A film feeder lays its films on a flat plate, which rests on a cross bar near its middle. Two of these parts steady the plate behind the bar.

Distances are from the bar's rear face and the plate's underside:

- Cross bar: 12 mm thick and 20 mm high, its top touching the plate.
- The plate runs on 121 mm behind the bar.
- The two parts sit 68 mm either side of the middle.
- Worst load: 314 N down on the plate, 39 mm ahead of the bar's rear face. It tries to lift the plate's rear.
- The plate's top must stay flat, and it must come off from above.
- Make 40 a year.

The load tips the plate about the bar's front edge with 314 N × 27 mm = 8.5 N·m. Holding the plate down 80 mm behind the bar needs 8.5 N·m / 92 mm = 92 N, or 46 N from each rib.

A plain 6061 bar, milled to 100 × 20 × 12 mm, does this easily. At its root 46 N × 80 mm gives 3.7 N·m and under 5 MPa. The height matches the cross bar, so both can support the plate at one level.

One M6 thread in the front end, at mid-height and 16 mm deep, takes a screw through the bar. It sees about 370 N. The bar's 6.6 mm hole lets the rib sit 0.3 mm high or low, so this screw is tightened last, once the plate is screwed down on the bar and both ribs. One M5 thread in the top, 80 mm back, holds the plate from above. That second screw also stops the rib turning on the first.

The model, in CadQuery:

```python
"""Nest rib."""

import cadquery as cq

PICK_Z = 920  # top of the stack and of the nest
TIE_T = 12
TIE_FOOT = 888
RIB_SCREW_Z = 898
NEST = (250, 320, 12)
NEST_Z = PICK_Z - NEST[2]
NEST_RIB_SCREW = 80
PITCH = {3: 0.5, 4: 0.7, 5: 0.8, 6: 1, 8: 1.25, 12: 1, 16: 2}


def drill(body, plane, origin, d, depth):
    return body.cut(cq.Workplane(plane, origin=origin).circle(d / 2).extrude(-depth))


def tap(body, plane, origin, d, depth):
    """Blind threads, with the tap drill three pitches deeper. A through thread is drilled at its major diameter."""
    body = drill(body, plane, origin, d, depth)
    return drill(body, plane, origin, round(d - PITCH[d], 1), depth + 3 * PITCH[d])


rib = (
    cq.Workplane("XY", origin=(0, 0, TIE_FOOT - NEST_Z))
    .box(TIE_T, 100, NEST_Z - TIE_FOOT, centered=(True, False, False))
    .edges("|X")
    .fillet(1)
)
rib = tap(rib, "XZ", (0, 0, RIB_SCREW_Z - NEST_Z), 6, 16)
rib = tap(rib, "XY", (0, NEST_RIB_SCREW, 0), 5, 12)

result = rib
```
